Five air lines leave a therapy glove over the back of the wrist, and this bracket holds them there, so that a 10 N tug along the hose stops at the cuff. The lines run through a standard rubber grommet, 16 mm across, made for a 13 mm hole in 1 mm sheet, with a cable tie 12.2 mm across against its front, whose head sticks out 8.6 mm from the axis and is turned to the side. The bracket is stitched to the cuff under a cover 2.5 mm high with a channel 9.6 mm wide, which lies from 2.8 to 16.2 mm ahead of the middle of the 1 mm wall that holds the grommet; the pairs of 1.5 mm holes are at 5.6 and 13.4 mm, 3.6 mm apart. Sweat gets at it, and 5,000 are needed a year.

The grommet wants 1 mm sheet, so the whole bracket is stamped from 1 mm strip and bent once, into an upright ring on a flat foot. It is stainless 420, like the glove's other brackets; how it stands up to sweat is to be tested.

The 13 mm eye sits in a 16 mm ring, centred 10 mm above the underside. The grommet then clears the foot by 1 mm, and the cable tie clears the cover by 1.4 mm.

A 10 N tug bends the ring most about 5 mm below its centre, where two strips of 2.1 mm remain: 10 × 5 / 0.70 = 71 MPa, far below yield. The post stands square to the foot, since the pull runs along the hose.

The foot reaches forward 16.2 mm, level with the end of the cover, so both pairs of stitches share the tipping load. It is 9 mm wide, for 0.3 mm of play on each side, and its free corners are rounded to 2 mm.

The part in build123d (millimetres):

```python
"""Hose post. The origin lies on the foot's underside, below the middle of the upright wall's thickness; the foot runs forward along -x."""

import math
from collections import namedtuple
from build123d import *

SHEET, SHEET_BEND = 1, 1.5
LEGS, WINDOW, WINDOW_R, FOOT_R = 9, 5.4, 0.6, 2
BAR, BAR_DROP = 1.2, 10  # only for a post with windows, which this one lacks: the cross bar that ties its legs, and the bar's place under the eye
WINDOW_BACK = 2.6  # likewise unused here: how far a lower window runs through the bend into the foot
HOSE_SPAN = 19
STITCH_D, STITCH_PITCH, STITCH_X = 1.5, 3.6, 5.6  # near each end, cover, foot and cuff are stitched through like a button
HOSE_RING_D, HOSE_EYE_D, HOSE_EYE_Z = 16, 13, 10
PLATE_END = 2.8
Post = namedtuple("Post", "ring eye height lean windows")
HOSE_RING = Post(HOSE_RING_D, HOSE_EYE_D, HOSE_EYE_Z, 0, False)


def post_root(post):
    """How far ahead of the eye a post meets its foot, how far before that corner the bend begins, and the flat length from there to the eye."""
    lean, rise = math.radians(post.lean), post.height - SHEET / 2
    tangent = (SHEET_BEND + SHEET / 2) * math.tan(math.pi / 4 - lean / 2)
    return rise * math.tan(lean), tangent, rise / math.cos(lean) - tangent


def post_face(post):
    """A post above its bend, about its eye: a ring on a stem, which only windows would part into two legs."""
    stem = post_root(post)[2]
    with BuildSketch() as face:
        Rectangle(LEGS, stem, align=(Align.CENTER, Align.MAX))
        if post.windows:
            Rectangle(WINDOW, BAR_DROP - BAR / 2, align=(Align.CENTER, Align.MAX), mode=Mode.SUBTRACT)
        Circle(post.ring / 2)
        fillet(face.vertices().filter_by_position(Axis.Y, 0.1 - stem, -1), WINDOW_R)
        Circle(post.eye / 2, mode=Mode.SUBTRACT)
    return face.sketch


def stitch_rows(span):
    """Where the foot and the cover over it have a pair of holes."""
    return [-STITCH_X, STITCH_X - span]


def foot_length(span, posts):
    return span if posts == 2 else span - PLATE_END


span = HOSE_SPAN
posts = 1
post = HOSE_RING

(corner, _, stem), face, length = post_root(post), post_face(post), foot_length(span, posts)
ends = [Location(), Pos(-length, 0, 0) * Rot(Z=180)][:posts]
eyes = [end * Pos(0, 0, post.height) * Rot(Y=post.lean) for end in ends]
run = [(0, post.height), (-corner, SHEET / 2), *([(corner - length, SHEET / 2), (-length, post.height)] if posts == 2 else [(-length - 1, SHEET / 2)])]
with BuildPart() as part:
    with BuildSketch(Plane.XZ):
        with BuildLine():
            FilletPolyline(*run, radius=SHEET_BEND + SHEET / 2)
            offset(amount=SHEET / 2, kind=Kind.INTERSECTION)
        make_face()
    extrude(amount=LEGS / 2, both=True)
    for at in eyes:
        split(bisect_by=Plane(at * Pos(0, 0, -stem)), keep=Keep.BOTTOM)
    if posts == 1:
        split(bisect_by=Plane.YZ.offset(-length), keep=Keep.TOP)
        fillet(part.edges().filter_by(Axis.Z).group_by(Axis.X)[0], FOOT_R)
    with Locations(*[(x, 0, SHEET) for x in stitch_rows(span)]), GridLocations(0, STITCH_PITCH, 1, 2):
        Hole(STITCH_D / 2)
    for end, at in zip(ends, eyes):
        upright = Plane(at.position, at.y_axis.direction, at.x_axis.direction)
        with BuildSketch(upright):
            add(face)
        extrude(amount=SHEET / 2, both=True)
        if post.windows:
            with BuildSketch(upright.offset(SHEET)):
                with Locations((0, -BAR_DROP - BAR / 2)):
                    RectangleRounded(WINDOW, post.height, WINDOW_R, align=(Align.CENTER, Align.MAX))
            extrude(amount=WINDOW_R - SHEET - WINDOW_BACK, mode=Mode.SUBTRACT)
            with BuildSketch(Plane(end * Pos(-corner, 0, 0))):
                RectangleRounded(WINDOW_BACK, WINDOW, WINDOW_R, align=(Align.MAX, Align.CENTER))
            extrude(amount=SHEET, mode=Mode.SUBTRACT)

result = part.part
```
